To stop a cabinet's door at 120°, a link turns on the frame and draws a pin along a slotted track on the door. The frame's upright pin is 7.85 mm across; 305 mm from it the link holds a second pin, pointing down, by a spigot 6.04 mm across and 4 mm long, and it slides on the level tops of the frame's bracket and of the 2.5 mm thick track, from which it must lift off upward with the door. Of the 3000 made a year, each must stand a pull of 760 N when someone pushes the open door's edge with 100 N, and with the door shut it has 5 mm of height above those tops and 17 mm to each side of the line between the pins.

Bracket and track are level, so the stay can be a plain flat bar: 325 x 20 x 4 mm of S235, cut by laser. Its thickness equals the spigot's length and leaves 1 mm under the height limit.

The weakest section is across the eye, (20 - 8) x 4 = 48 mm², where 760 N gives 16 MPa. The track takes the pull 3.25 mm below the middle of the bar, which can add 760 x 3.25 / 32 = 77 MPa in bending. The sum of 93 MPa is well under the yield point of 235.

Both holes are drilled and reamed in a jig, because their distance sets the angle at which the door stops. The 8 mm eye turns on its pin with 0.15 mm of play and lifts straight off it. The 6 mm hole grips the spigot by 0.04 mm. Zinc plating protects the bar, with the bores masked to keep these fits.

CAD program (build123d, mm):

```python
"""Door stay. Lies on bracket and track, and lifts off with the door. Origin: its eye, on its underside."""

from build123d import *

PIN_D = 8
PIN_SPIGOT = 6
ARM_T = 4
STAY_L = 305
STAY_W = 20


def level(z):
    """Sketch in x, y; a positive amount goes up."""
    return Plane.XY.offset(z)


def circles(plane, points, d):
    with BuildSketch(plane) as sketch, Locations(*points):
        Circle(d / 2)
    return sketch.sketch


def slots(plane, points, length, width, turn=0):
    with BuildSketch(plane) as sketch, Locations(*points):
        SlotOverall(length, width, turn)
    return sketch.sketch


CENTRE = [(0, 0)]
CUT = Mode.SUBTRACT

with BuildPart() as p:
    extrude(slots(level(0), [(STAY_L / 2, 0)], STAY_L + STAY_W, STAY_W), ARM_T)
    extrude(circles(level(0), CENTRE, PIN_D), ARM_T, mode=CUT)  # reamed
    extrude(circles(level(0), [(STAY_L, 0)], PIN_SPIGOT), ARM_T, mode=CUT)  # reamed

result = p.part
```
